A vacuum pump has a port for purge gas into its motor room. Most users leave it shut, so 1,500 closures a year are needed that can be taken out with a common spanner.

Distances are from the flat face around the port:

- Thread: G 1/8 in an aluminium body, from 1.5 to 15 mm deep
- Seal: O-ring 10 x 2 mm in a recess of 14 mm diameter and 1.5 mm depth, to be squeezed flush with the face
- Access: 17 mm above the port's axis the body juts out 2.5 mm beyond the face
- Load: room air outside, at most 5 mbar inside, so 0.1 MPa x 154 mm² = 15 N inward
- Materials: no brass or zinc coating may face the vacuum

Air pressure holds this closure in with 15 N, so sealing and spanner access shape it rather than strength. A 16.5 mm collar covers the 14 mm recess and stops on the metal around it. The O-ring is then squeezed from 2 to 1.5 mm, however hard the user tightens.

The shank under the collar is 13 mm long and stops 2 mm short of the end of the tapped length. A 2.5 mm relief under the collar lets the thread run out, so that the collar can seat flat.

Two flats, 13 mm apart, start 3 mm from the face. A spanner on them passes in front of the body's 2.5 mm overhang. The round face beyond the flats keeps the spanner from slipping off outward.

The plug is turned from tin bronze, and the flats are milled. Brass is ruled out on the vacuum side, and an aluminium plug could seize in the aluminium thread.

The part in CadQuery (millimetres):

```python
"""Purge plug."""

import cadquery as cq

G18 = 9.73
PORT_L = 13
COLLAR_R = 8.25
PORT_END = [(4.2, -PORT_L), (G18 / 2, 0.7 - PORT_L), (G18 / 2, 0), (COLLAR_R, 0)]
RELIEF_R, RELIEF_Z, RELIEF_W = 4.2, -2.5, 2.5
PLUG = [*PORT_END, (COLLAR_R, 11.5), (COLLAR_R - 0.5, 12)]
PLUG_FLATS, PLUG_FLAT_Z, PLUG_FLAT_H = 13, 3, 7  # for a spanner, behind the round face

plug = (
    cq.Workplane("XZ")
    .polyline([(0, -PORT_L), *PLUG, (0, PLUG[-1][1])])
    .close()
    .revolve(360, (0, 0, 0), (0, 1, 0))
)

relief = (
    cq.Workplane("XY", origin=(0, 0, RELIEF_Z))
    .circle(COLLAR_R)
    .circle(RELIEF_R)
    .extrude(RELIEF_W)
)

flats = (
    cq.Workplane("XY", origin=(0, 0, PLUG_FLAT_Z))
    .pushPoints([(-PLUG_FLATS, 0), (PLUG_FLATS, 0)])
    .rect(PLUG_FLATS, PLUG_FLATS)
    .extrude(PLUG_FLAT_H)
)

result = plug.cut(relief).cut(flats)
```
